On a therapy robot, a toothed ring sector turns 85 degrees each way about a horizontal axis, driven by a pinion inside it; this part must keep fingers out of the mesh. Heights are from the ring's axis, depths from the front face of the motor stand, which closes the back. The pinion is 40 mm across, 72 mm below the axis and 8 to 18 mm deep. The sector's teeth reach in to 88.3 mm radius and its band out to 110, at 6.5 to 16 mm deep; the teeth themselves, and all of the sector within 93.5 mm radius, begin at 10. The part hangs from a saddle whose underside is 47 mm below the axis, with two 5.5 mm holes 46 mm apart, 11.5 mm deep. Two 20 mm spacers on a 100 mm radius turn with the sector; at each end of travel one stands 55 degrees below horizontal, and a 25 mm finger gap must remain. Inside the guard a screw in the stand, 106.5 mm below the axis, stops the sector 1 degree past each end; the gap must hold there too. Ten a year, indoors.

The guard has to surround two moving pieces and still stay narrow. I mill it from 6061-T6 plate, 56 mm wide and 21 thick, with outline, channel and pinion room all cut from behind in one set-up.

The room is 42 mm across, 1 mm clear of the pinion all round, and leaves a 2 mm front wall. The sector runs through a curved channel with 1 mm at its face and outer edge. Over the tooth tips I leave only 0.5 mm, so that the sides wipe off anything lying on the teeth.

Behind the sector the channel's mouths stay open: 6.5 mm to the stand behind the band, and 10 behind the teeth. The mesh begins only about 8 mm inside, where ISO 13857 asks for at least 20 behind a slot of over 6 mm, so a fingertip could reach it. The guard goes onto the sector from in front and can't close the mouths itself, so I ask the stand's designer for a block 5.5 mm thick, screwed to the stand in each mouth, from 13 to 21 mm off the middle and from 87.5 to 108 mm below the axis, with its screws sunk. That alone would leave 4.5 mm behind the teeth, which asks for 10 mm to the mesh, and the block's outer end is only 8 from it. So from its top down to 90 mm below the axis the block must be 7 mm thick. That leaves 1 mm behind the band and 3 behind the teeth; for a slot of up to 4 mm, 2 mm to the mesh is enough. The channel clears the blocks by about 1 mm. The guard must not be used without them.

Each flank is cut back on a 35 mm radius about the spacer's place at the fixed stop, 56 degrees below horizontal: 10 mm of spacer and 25 of finger room. Arcs about its place at the end of travel, 1 degree earlier, would leave a finger gap of only 23.3 mm at the stop, 1.7 short. The wall beside the pinion room is 0.97 mm at its thinnest and thickens quickly to both sides, enough for a cover that carries no drive load. Two M5 threads in the top edge, 13 mm deep, take the saddle's screws and clear the room.

The model, in CadQuery, without the stand's blocks:

```python
"""Pinion guard. Shuts in the pinion, the mesh and the sector's stop screw, with the stand as its back; the sector runs through it, and its sides wipe the teeth.

y is the height from the ring's axis; z = 0 is the guard's back, 1 mm ahead of the stand's face, and z runs forward."""

import math
import cadquery as cq


def polar(radius, degrees):
    return radius * math.cos(math.radians(degrees)), radius * math.sin(math.radians(degrees))


ROTATION = 85
RING_OVERRUN = 1
RING_STOP_END = ROTATION + RING_OVERRUN
FINGER = 25  # ISO 13854: a gap that closes to this can't crush a finger
PITCH = {2.5: 0.45, 3: 0.5, 4: 0.7, 5: 0.8, 6: 1, 8: 1.25, 16: 1.5}
CORE = {2.5: 2.05, 3: 2.5, 4: 3.3, 5: 4.2, 6: 5, 8: 6.8, 16: 14.5}
RING_R, RING_W, RING_T = 100, 20, 20
RING_OUT = RING_R + RING_W / 2
TIP_ANGLE = 30
FRONT_SPACER_L = 40
REAR_SPACER_D = 20
REAR_SPACER_L = 30
REAR_RING_Y = RING_T + FRONT_SPACER_L
SECTOR_Y = REAR_RING_Y + RING_T + REAR_SPACER_L
MODULE = 2
SECTOR_TEETH = 90
PINION_TEETH = 18
TOOTH_TIP_R = 88.3
PLATE_CORNER = 8
NECK_TOP = -47
STAND_Y = 126
SADDLE_THREAD = 13
GUARD_Y, GUARD_W, GUARD_T, GUARD_WALL, GUARD_BOTTOM, GUARD_CORNER = STAND_Y - 1, 56, 21, 2, -115, 3
GUARD_PLAY, GUARD_TOOTH_PLAY = 1, 0.5  # round pinion and sector, and over the sector's teeth
GUARD_SCREWS = [(s * 23, GUARD_Y - GUARD_T / 2) for s in (-1, 1)]
PINION_Z = -MODULE * (SECTOR_TEETH - PINION_TEETH) / 2


def core_depth(thread, depth):
    return depth + 3 * PITCH[thread]


def waisted(body, d, turn=RING_STOP_END):
    """The body, cut back a finger's room from where a piece of d on the rings' tips stands at each end of this turn."""
    x, z = polar(RING_R, TIP_ANGLE - turn)
    radius = d / 2 + FINGER
    room = cq.Workplane("XY").moveTo(x, z).circle(radius).extrude(GUARD_T)
    return (
        body.cut(room)
        .cut(room.mirror("YZ"))
        .edges("|Z")
        .filter(lambda e: abs(math.hypot(abs(e.Center().x) - x, e.Center().y - z) - radius) < 0.01)
        .fillet(PLATE_CORNER)
    )


def guard_channel():
    """The sector's way through the guard; behind the sector, blocks on the stand must fill its mouths."""
    inside, outside = TOOTH_TIP_R - GUARD_TOOTH_PLAY, RING_OUT + GUARD_PLAY
    return cq.Workplane("XY").circle(outside).circle(inside).extrude(GUARD_CHANNEL_DEEP)


def neck_bores(d, depth):
    """Round holes down from the neck's top."""
    return (
        cq.Workplane("XZ", origin=(0, NECK_TOP, GUARD_T / 2))
        .pushPoints([(x, 0) for x, _ in GUARD_SCREWS])
        .circle(d / 2)
        .extrude(depth)
    )


GUARD_ROOM, GUARD_CHANNEL_DEEP = MODULE * (PINION_TEETH + 2) + 2 * GUARD_PLAY, GUARD_Y - SECTOR_Y + GUARD_PLAY

guard = (
    cq.Workplane("XY")
    .center(0, (GUARD_BOTTOM + NECK_TOP) / 2)
    .rect(GUARD_W, NECK_TOP - GUARD_BOTTOM)
    .extrude(GUARD_T)
    .edges("|Z and <Y")
    .fillet(GUARD_CORNER)
)
guard = waisted(guard, REAR_SPACER_D)
guard = guard.cut(guard_channel())
guard = guard.cut(
    cq.Workplane("XY").moveTo(0, PINION_Z).circle(GUARD_ROOM / 2).extrude(GUARD_T - GUARD_WALL)
)
guard = guard.cut(neck_bores(5, SADDLE_THREAD))
guard = guard.cut(neck_bores(CORE[5], core_depth(5, SADDLE_THREAD)))

result = guard
```
